Please design the barrel of a wash-down air cylinder. A piston with lip seals runs in its 50 H9 bore at up to 0.8 m/s, with air at up to 12 bar, and briefly 25 bar at the ends of the stroke.

Take the bore's axis and one end face as datums. A flat cap closes each end, and the two cap faces are 140 mm apart. Each cap has a 49.9 mm spigot, 7 mm long, with an O-ring that must slide in unharmed. Four M8 screws per end, on a 46.5 mm square, reach 16.3 mm into the barrel and are tightened to 4 kN each.

Magnetic switches clamp on a full-length rail: foot 32 mm from the axis, 5 mm high, 3.2 mm wide at the foot and 4.2 mm at the top. The caps will follow your outline. Stay within 75 mm width. The outside is hosed down with neutral detergent at up to 80 °C and must drain. We need 30,000 a year.

The section is constant from end to end and includes a rail, so I extrude it in 6063-T6. Bore and ends are machined, the bore is honed, and anodising protects the surfaces.

- Four lobes carry the screws, 64 mm over all. Between them, on three sides, the outside drops to a drum of 28 mm radius. The wall there is 3 mm, and 25 bar gives 2.5 x 25 / 3 = 21 MPa.
- The rail's side is filled in flat. Two closed channels under it leave 2.5 mm outside and 3 mm to the bore, which makes the walls more even. Between the channels a web 16 mm wide stays solid, 7 mm thick under the rail.
- The 6.8 mm screw holes run right through the profile. They are tapped M8 for 19 mm at each end, 2.7 mm more than the screws reach. Between thread and bore 3.9 mm of metal is left, and about 2.8 mm at the mouths.
- A 30° lead, 1.2 mm long, at each end of the bore guides the seals in.

There are no outside slots. With the rail up, the side flanks slope outward and drain; with another side up, water stands beside the drum. So the cylinder must be mounted with the rail up, or with its axis upright.

The part in build123d (millimetres):

```python
"""Barrel."""

from math import hypot, radians, sqrt, tan
from build123d import *

BORE = 50  # H9, honed to Ra 0.3
STROKE = 100
BODY_L = 106 + STROKE  # between the mounting faces
PATTERN = 46.5  # four M8 at each end
M8 = 8
M8_DRILL = 6.8
WIDTH = 64
HALF = WIDTH / 2
DRUM_R = 28
LOBE = HALF - PATTERN / 2  # a screw's centre to the side and to the flank of its lobe
CORNER_R, FLANK_R, CREASE_R = 8.5, 3, 1.2
CAP_L = 33
BARREL_L = BODY_L - 2 * CAP_L
RAIL_TOP, RAIL_ROOT, RAIL_H, RAIL_R = 4.2, 3.2, 5, 0.5
CHANNEL_X, CHANNEL_WALL, CHANNEL_R = 16, 2.5, 1.5  # two channels make the walls more even
BORE_LEAD, LEAD_ANGLE = 1.2, 30
BARREL_THREAD_L = 19
BREAK = 0.4


def outline():
    """Four lobes round a drum, filled in flat on the rail's side."""
    flank = LOBE * sqrt(2)
    with BuildSketch() as recess:
        Polygon((flank, 0), (WIDTH, flank - WIDTH), (WIDTH, WIDTH - flank), align=None)
        Circle(DRUM_R, mode=Mode.SUBTRACT)
    with BuildSketch() as shape:
        RectangleRounded(WIDTH, WIDTH, CORNER_R)
        for side in (0, 180, 270):
            add(recess.sketch, rotation=side, mode=Mode.SUBTRACT)
        fillet([v for v in vertices() if abs(hypot(v.X, v.Y) - hypot(HALF, HALF - flank)) < 0.01], FLANK_R)
        fillet([v for v in vertices() if abs(hypot(v.X, v.Y) - DRUM_R) < 0.01 and min(abs(v.X), abs(v.Y)) > 1], CREASE_R)
    return shape.sketch


def barrel_section(bore=BORE):
    with BuildSketch() as channel:
        with Locations((0, HALF - CHANNEL_WALL)):
            Rectangle(CHANNEL_X, HALF / 2, align=(Align.MIN, Align.MAX))
        Circle(DRUM_R, mode=Mode.SUBTRACT)
        fillet(vertices().sort_by(Axis.X)[-2:], CHANNEL_R)
        with Locations((CHANNEL_X / 2, 0)):
            Rectangle(WIDTH, 2 * WIDTH, align=(Align.MAX, Align.CENTER), mode=Mode.SUBTRACT)
        fillet(vertices().group_by(Axis.X)[0], CHANNEL_R * 0.8)
    with BuildSketch() as section:
        add(outline())
        Polygon((RAIL_ROOT / 2, HALF), (RAIL_TOP / 2, HALF + RAIL_H), (-RAIL_TOP / 2, HALF + RAIL_H), (-RAIL_ROOT / 2, HALF), align=None)
        fillet([v for v in vertices() if abs(v.X) < RAIL_TOP and v.Y > DRUM_R], RAIL_R)
        Circle(bore / 2, mode=Mode.SUBTRACT)
        with GridLocations(PATTERN, PATTERN, 2, 2):
            Circle(M8_DRILL / 2, mode=Mode.SUBTRACT)
        add(channel.sketch, mode=Mode.SUBTRACT)
        mirror(channel.sketch, Plane.YZ, mode=Mode.SUBTRACT)
    return section.sketch


lead = BORE_LEAD * tan(radians(LEAD_ANGLE))
with BuildPart() as barrel:
    extrude(barrel_section(), BARREL_L)
    for end in (Plane.XY.reverse(), Plane.XY.offset(BARREL_L)):
        with Locations(end):
            Cone(BORE / 2, BORE / 2 + lead, BORE_LEAD, align=(Align.CENTER, Align.CENTER, Align.MAX), mode=Mode.SUBTRACT)
            with GridLocations(PATTERN, PATTERN, 2, 2):
                CounterSinkHole(M8 / 2, M8 / 2 + BREAK, BARREL_THREAD_L, 90)

result = barrel.part
```
